- Forms an open pocket in a buoy's side, beside a messenger's well, with a channel between the two for a lead.
- Datum: the well's upright axis and the hull's horizontal axis. The pocket's centre is 260 mm from the well, at 45° to the hull's length.
- It holds a modem pod, 80 mm across and 1.1 kg, on an M20 stem at that centre. The pod's underside is 186 mm up.
- In the channel, an M12 hose coupling seats 280 mm up, 193.5 mm from the well's axis and 23 mm to one side. Hose and leads need free space beneath.
- It is fixed to the well's wall, 362 mm outside, by two 4.2 x 16 tapping screws from within, at 200 and 250 mm.
- The top follows the hull, 375 mm in radius. The skin's keyhole opening is 123 mm round, with a 91 mm channel.
- Flooded, so it must drain. Fifty a year.

Its top edge is a cylinder cut aslant, its inner edge fits another cylinder, and it has floors at two heights. Fifty a year don't pay for a mould of that shape, so it is printed in PA12 and painted. No pressure acts on it, and 3 mm walls are enough.

The pocket is 108 mm inside, which leaves 14 mm round the pod for fingers. With its walls it measures 114 mm, and the 76 mm channel 82 mm, so both pass the skin's opening with 4.5 mm to spare.

The pod stands on a 6 mm floor with a 20.5 mm hole. Six 9 mm drains lie just outside the pod's edge, where it can't cover them. The channel has a 3 mm floor with a 12.5 mm hole for the coupling.

Below the channel everything is left open for hose and leads, except one rib, 14 mm wide. It joins the pocket to the well's wall and holds the two screws in 3.3 mm pilot holes, 17 mm deep.

The part in CadQuery (millimetres):

```python
"""Pocket liner."""

import math
import cadquery as cq


def sin(degrees):
    return math.sin(math.radians(degrees))


def cos(degrees):
    return math.cos(math.radians(degrees))


HULL_R = 375
WELLS = [(740, 45), (1300, 225), (1800, 45), (2360, 225), (2860, 45)]  # station, and the bearing of its pocket
POCKET_BEARING = WELLS[0][1]
WELL_D, BUCKET_T = 356, 3
BUCKET_R = WELL_D / 2 + BUCKET_T
POCKET_X, POCKET_D, SLOT_W = 260, 108, 76
LINER_T, LINER_Z, SLOT_Z = 3, 180, 280  # wall and floors of the pocket's liner
LINER_SCREWS, LINER_RIB = (200, 250), 14
INLET_AT = (193.5, 23)
INLET_THREAD = 12
MOUNT_THREAD = 20  # the pod's stem
DOWN = (0, 0, -1)


def rod(d, z0, z1, at=(0, 0)):
    return cq.Workplane("XY", origin=(*at, z0)).circle(d / 2).extrude(z1 - z0)


def keyhole(grow):
    """A side pocket with its slot toward the well."""
    length = POCKET_X - WELL_D / 2 + 12
    slot = cq.Workplane("XY", origin=(POCKET_X - length, 0, LINER_Z)).box(
        length, SLOT_W + 2 * grow, HULL_R, centered=(False, True, False)
    )
    return rod(POCKET_D + 2 * grow, LINER_Z, LINER_Z + HULL_R, (POCKET_X, 0)).union(slot)


def hull_outside():
    """The hull's outside. x runs from the well's axis toward the pocket, z up from the hull's axis."""
    way = cq.Vector(cos(POCKET_BEARING), -sin(POCKET_BEARING), 0)
    return cq.Workplane(cq.Plane(way * (-2 * HULL_R), DOWN, way)).circle(HULL_R).extrude(4 * HULL_R)


slot = cq.Workplane("XY", origin=(0, 0, SLOT_Z)).box(POCKET_X, SLOT_W, HULL_R, centered=(False, True, False))

# under the slot, only a rib is left
under_slot = SLOT_Z - LINER_T - LINER_Z
beside_rib = (
    cq.Workplane("XY", origin=(0, 0, LINER_Z))
    .rect(2 * POCKET_X, 2 * POCKET_D)
    .extrude(under_slot)
    .cut(cq.Workplane("XY", origin=(0, 0, LINER_Z)).rect(2 * POCKET_X + 2, LINER_RIB).extrude(under_slot))
    .cut(rod(POCKET_D + 2 * (LINER_T + 0.2), LINER_Z, SLOT_Z - LINER_T, (POCKET_X, 0)))
)

drains = (
    cq.Workplane("XY", origin=(POCKET_X, 0, LINER_Z))
    .polarArray((POCKET_D - 14) / 2, 30, 360, 6)
    .circle(9 / 2)
    .extrude(HULL_R - LINER_Z)
)

screws = (
    cq.Workplane("YZ", origin=(BUCKET_R - 0.5, 0, 0))
    .pushPoints([(0, z) for z in LINER_SCREWS])
    .circle(3.3 / 2)
    .extrude(17 + 0.5)
)

result = (
    keyhole(LINER_T)
    .intersect(hull_outside())
    .cut(rod(POCKET_D, LINER_Z + 2 * LINER_T, HULL_R, (POCKET_X, 0)))
    .cut(slot)
    .cut(beside_rib)
    .cut(rod(MOUNT_THREAD + 0.5, LINER_Z, HULL_R, (POCKET_X, 0)))
    .cut(rod(INLET_THREAD + 0.5, SLOT_Z - LINER_T, SLOT_Z, INLET_AT))
    .cut(drains)
    .cut(rod(2 * BUCKET_R + 0.2, 0, 2 * HULL_R))
    .cut(screws)
)
```
